- Keeps feet and stones away from a mower's blades, and rises and falls with them. Datum: the disc's axis and the blade plane, z up.
- Blade tips run on a 90 mm radius at 27 m/s; the disc and its screws stay below z 10.5 out to 70 mm radius.
- It is fixed under a cup, 66 mm across, whose floor is at z 22.5; screws of 3.5 mm can go in on a 27 mm radius.
- It clamps a rubber flange there, 1.5 mm thick, from 60 to 69.4 mm across, by about a fifth all round. The rubber's 69.4 mm cuff rises round the cup.
- A hub 36 mm across must pass through.
- Raised, it has a fixed chassis wall 95 mm behind the axis.
- Two casters turn about upright axes 155 mm in front of the disc's axis and 110 mm to each side, and sweep 73 mm round them.
- Wet clippings, stones and stumps. 20,000 a year.

Stones and stumps call for a plastic that gives, and wet grass for one that doesn't absorb water, so this is moulded PP, 2.5 mm thick.

It is an open hood whose sides flare by 24° down to a lip 2 mm below the blades. In front the lip lies 103 mm from the axis, and its corners are drawn in, so that the casters pass them by 8 mm. The rear is left open and cut off at 89 mm, because the chassis wall stands at 95; the blade tips pass that edge by about 1 mm.

The rubber flange lies in a groove 1.2 mm deep, which squeezes it by 20%. Eight screws, only 21 mm apart, keep the squeeze even. Under the groove the roof steps down, so the wall stays 2.5 mm there. A ring of 69.8 mm bore centres the guard on the cuff, eight ribs stiffen the roof, and a 40 mm opening lets the hub through.

The part in build123d (millimetres):

```python
"""Guard."""

import math
from build123d import *

def oblong(x0, x1, y0, y1, r=0):
    return [(x0, y0, r), (x1, y0, r), (x1, y1, r), (x0, y1, r)]


GUARD_WALL = 2.5
GUARD, GUARD_Z, GUARD_END = [(-103, 0), (-103, 45, 70), (-50, 113, 55), (45, 117, 90), (130, 86), (130, 0)], 20, 89
CUP_R = 33
CUP_Z = 22.5
GUARD_SCREW_R = 27
BOOT_FLANGE = (30, 1.5, 1.2)
GUARD_SEAT, GUARD_SCREWS = GUARD_Z - BOOT_FLANGE[2], 8  # the guard steps down under the groove, and its screws stand close, so that it squeezes the flange all round


def tan(degrees):
    return math.tan(math.radians(degrees))


def polar(r, degrees):
    return r * math.cos(math.radians(degrees)), r * math.sin(math.radians(degrees))


def both(half):
    """The corners of a symmetric outline; the half's first and last point lie in its straight ends."""
    return [*half[1:-1], *((p[0], -p[1], *p[2:]) for p in half[-2:0:-1])]


def corner_arcs(corners, z, inset):
    """Start, middle and end of each corner (x, y, radius) of an outline that is moved inward by inset."""
    spots = [Vector(c[0], c[1], z) for c in corners]
    way = math.copysign(1, sum(a.X * b.Y - b.X * a.Y for a, b in zip(spots, spots[1:] + spots[:1])))
    arcs = []
    for k, corner in enumerate(corners):
        a, b = (spots[k] - spots[k - 1]).normalized(), (spots[(k + 1) % len(spots)] - spots[k]).normalized()
        mitre = Vector(-a.Y - b.Y, a.X + b.X) * (way / (1 + a.dot(b)))
        convex, tip = math.copysign(1, a.cross(b).Z * way), spots[k] + mitre * inset
        r = max(corner[2] - convex * inset, 0.3) if len(corner) > 2 and corner[2] else 0
        run = r * math.sqrt(max(1 - a.dot(b), 0) / (1 + a.dot(b)))
        arcs.append((tip - a * run, tip + mitre * (convex * r * (1 - 1 / mitre.length)), tip + b * run))
    return arcs


def outline(corners, z=0, inset=0):
    arcs, edges = corner_arcs(corners, z, inset), []
    for (start, middle, end), after in zip(arcs, arcs[1:] + arcs[:1]):
        edges += [Edge.make_three_point_arc(start, middle, end)] if (end - start).length > 1e-6 else []
        edges.append(Edge.make_line(end, after[0]))
    return Wire(edges)


def between(near, far):
    """A solid of planes and cones between two like outlines, each (corners, z, inset)."""
    first, last, faces = corner_arcs(*near), corner_arcs(*far), [Face(outline(*near)), Face(outline(*far))]
    for a, b, next_a, next_b in zip(first, last, first[1:] + first[:1], last[1:] + last[:1]):
        faces.append(Face(Wire.make_polygon([a[2], next_a[0], next_b[0], b[2]])))
        if (a[2] - a[0]).length > 1e-6:
            arcs = [Edge.make_three_point_arc(*arc) for arc in (a, b)]
            if (arcs[0].arc_center - arcs[1].arc_center).cross(Vector(0, 0, 1)).length < 1e-6:
                faces.append(Face.revolve(Edge.make_line(a[0], b[0]), math.degrees(arcs[0].length / arcs[0].radius), Axis(arcs[0].arc_center, (a[1] - a[0]).cross(a[2] - a[1]))))
            else:
                faces.append(Face.make_surface_from_curves(*arcs))
    return Solid(Shell(faces)).fix()


def block(corners, z0, z1, draft=1.0, inset=0, edge=0):
    """The outline at z0, drawn to z1 and narrowing by the draft (widening, if that is negative); edge rounds the far end."""
    solid = between((corners, z0, inset), (corners, z1, inset + abs(z1 - z0) * tan(draft)))
    return solid.fillet(edge, solid.edges().filter_by(lambda e: abs((e @ 0).Z - z1) + abs((e @ 1).Z - z1) < 1e-4)) if edge else solid


def peg(at, d, z0, z1, draft=1.0):
    """A round boss or core pin, d across at z0."""
    plane, far = Plane((at[0], at[1], z0), z_dir=(0, 0, z1 - z0)), d / 2 - abs(z1 - z0) * tan(draft)
    return Solid.make_cone(d / 2, far, abs(z1 - z0), plane) if draft else Solid.make_cylinder(d / 2, abs(z1 - z0), plane)


def box(x0, x1, y0, y1, z0, z1):
    return Solid.make_box(abs(x1 - x0), abs(y1 - y0), abs(z1 - z0), Plane((min(x0, x1), min(y0, y1), min(z0, z1))))


def turned(profile, at=(0, 0)):
    """The profile (r, z, radius) revolved about an upright axis."""
    return Pos(at[0], at[1]) * Solid.revolve(Face(Plane.XZ.location * outline(profile)), 360, Axis.Z)


def rib(a, b, z0, z1, t=1.6, draft=0.5):
    """A rib from a to b in plan, t thick at its root z0."""
    run = Vector(b[0] - a[0], b[1] - a[1])
    return Location((a[0], a[1], 0), (0, 0, math.degrees(math.atan2(run.Y, run.X)))) * block(oblong(0, run.length, -t / 2, t / 2), z0, z1, draft)


def guard_screws():
    return [polar(GUARD_SCREW_R, 360 * k / GUARD_SCREWS) for k in range(GUARD_SCREWS)]


def guard_body(wall):
    return block(both(GUARD), -2, GUARD_Z + GUARD_WALL - wall, 24, wall * 1.1, 9 - wall)


with BuildPart() as guard:
    add(guard_body(0))
    add([guard_body(GUARD_WALL), box(GUARD_END, 140, -130, 130, -5, 30)], mode=Mode.SUBTRACT)
    add(peg((0, 0), 2 * CUP_R + 7.8, CUP_Z - 1, CUP_Z + 3) - peg((0, 0), 2 * CUP_R + 3.8, CUP_Z, CUP_Z + 4, -1))  # centres on the rubber's cuff
    add(peg((0, 0), 2 * CUP_R + 15, GUARD_Z, GUARD_SEAT, 70))  # keeps the wall whole under the groove
    add(turned(oblong(BOOT_FLANGE[0] - 0.5, CUP_R + 1.9, CUP_Z - BOOT_FLANGE[2], CUP_Z)), mode=Mode.SUBTRACT)
    add([rib(polar(CUP_R + 2.7, a), polar(76, a), CUP_Z - 1, CUP_Z + 2.5) for a in range(0, 360, 45)])
    add([peg((0, 0), 40, GUARD_SEAT, CUP_Z, -1), *(peg(p, 4, GUARD_SEAT, CUP_Z, -1) for p in guard_screws())], mode=Mode.SUBTRACT)

result = guard.part
```
